Front closure for an underwater motor housing, which also carries the housing on the craft's body and lets two wires out. The same part must fit port and starboard; 200,000 a year.

Origin: the housing's front end, on its axis, x positive aft. The housing offers a spigot 8.3 mm across and 2 mm long, then a shoulder of radius 4.65. From the shoulder, ribs run aft at 45° either side of the direction facing away from the craft. They can fix the angle. Over their first 2 mm they are 1.1 mm thick and stand out to a radius of 5 to 5.2. The motor's rear end is flush with x = 0, and its two 0.4 mm leads need room to bend there.

The craft's pylon ends 5.4 mm from the axis. In it is a socket centred at x -1.4, 5.3 long and more than 3 mm deep, with a roof 2.15 above the middle and open below; the leads carry on through it. Fresh water, 15 kPa outside. Thrust is 20 mN; the housing also rests on a saddle, so knocks are shared. A rib on the craft's side passes the saddle by 0.3 mm, so the housing may be turned no more than 3° from its true angle.

The wires have to cross from dry to wet, and the foot that carries the thruster is the natural place: there they are out of sight and out of reach.

The foot is 5.2 x 4.2 mm and 2.7 mm high, and is cemented into the socket. A 1 mm hole leads the pair out of the cap into a 2.2 mm well, which is filled with resin. The well's floor, just over 1 mm thick, keeps the resin from running into the motor.

The cap slides over the spigot with 0.05 mm of gap a side for cement and a wall of 1.1 mm. Ahead of the motor it leaves 3.8 mm for the leads. Opposite the foot, a tongue reaches 2 mm past the cap's rim between two of the housing's ribs, and sets the angle. It is 5.7 mm wide where it meets them, and hollowed to a radius of 4.75 past the rim to clear the housing; that leaves 1.6° either way, against the 3° allowed. With a tongue 4.4 mm wide, and a flat inner face 4.9 mm from the axis, the cap could turn nearly 19° either way before that face met a rib. The tongue starts 3.5 mm from the axis, within the cap's wall: from 4.9 mm even one 4.4 mm wide would leave a slit, up to 0.08 mm high, along both edges of its root, which the mould could not release. Foot and tongue lie in the middle plane, so one moulding fits both sides. ABS, injection moulded, pulled along the foot, with a slide for the bore.

The model, in CadQuery:

```python
"""Thruster cap. X runs aft along the housing's axis, with the housing's front end at x = 67.6; the foot points up (+Z), toward the craft."""

import cadquery as cq

DRAFT = 1
BORE_DRAFT = 0.6
MOTOR_LENGTH = 14
CAP_FRONT, CAP_END, CAP_R, CAP_SEAT, FOOT_X, FOOT_SIZE, FOOT_H, CAP_WIRE_X, CAP_WELL_Z = 62.4, 69.6, 5.3, 5.4, 66.2, (5.2, 4.2), 2.7, 65.7, 4.4
POD_R = 4.8
SPIGOT_R = 4.15
MOTOR_FACE = 81.6
PLUG_D = 2.2
PAIR_HOLE = 1


def turned(*points):
    """An outline of (x, radius) revolved about X; a third number rounds that corner."""
    sketch = cq.Sketch().polygon([p[:2] for p in points + points[:1]])
    for p in points:
        if len(p) > 2:
            corner = cq.selectors.NearestToPointSelector((p[0], p[1], 0))
            sketch = sketch.vertices(corner).fillet(p[2]).reset()
    return cq.Workplane("XY").placeSketch(sketch).revolve(360, (0, 0, 0), (1, 0, 0))


def cap_room():
    front = MOTOR_FACE - MOTOR_LENGTH
    return turned((CAP_FRONT + 1.4, 0), (CAP_FRONT + 1.4, 3.2, 1), (front, 3.3), (front, SPIGOT_R + 0.05), (CAP_END - 0.3, SPIGOT_R + 0.05), (CAP_END, SPIGOT_R + 0.3), (CAP_END, 0))


body = turned((CAP_FRONT, 0), (CAP_FRONT + 0.4, 3.7, 0.8), (CAP_FRONT + 1.3, 4.1), (CAP_FRONT + 1.5, CAP_R, 0.7), (CAP_END, CAP_R), (CAP_END, 0))
seat = (
    cq.Workplane("XY", origin=(FOOT_X, 0, 2.6))
    .slot2D(FOOT_SIZE[0] + 1.2, FOOT_SIZE[1] + 1)
    .extrude(CAP_SEAT - 2.6, taper=DRAFT)
)
foot = (
    cq.Workplane("XY", origin=(FOOT_X, 0, CAP_SEAT))
    .slot2D(*FOOT_SIZE)
    .extrude(FOOT_H, taper=BORE_DRAFT)
    .faces(">Z")
    .edges()
    .chamfer(0.3)
)

# tongue that lies between two ribs of the pod, hollowed to clear its barrel
tongue_x0, tongue_x1 = CAP_FRONT + 2, CAP_END + 2.2
tongue = (
    cq.Workplane(cq.Plane(origin=((tongue_x0 + tongue_x1) / 2, 0, -3.5), xDir=(1, 0, 0), normal=(0, 0, -1)))
    .placeSketch(cq.Sketch().rect(tongue_x1 - tongue_x0, 5.8).vertices().fillet(1).reset())
    .extrude(CAP_R + 0.9 - 3.5, taper=10)
)
barrel = cq.Workplane("YZ", origin=(CAP_END, 0, 0)).circle(POD_R - 0.05).extrude(3)
tongue = tongue.cut(barrel)

plug_well = cq.Workplane("XY", origin=(CAP_WIRE_X, 0, CAP_WELL_Z)).circle(PLUG_D / 2).extrude(9 - CAP_WELL_Z)
pair_hole = cq.Workplane("XY", origin=(CAP_WIRE_X, 0, 0)).circle(PAIR_HOLE / 2).extrude(CAP_WELL_Z)

result = (
    body.union(seat)
    .union(foot)
    .union(tongue)
    .cut(cap_room())
    .cut(plug_well)
    .cut(pair_hole)
)
```
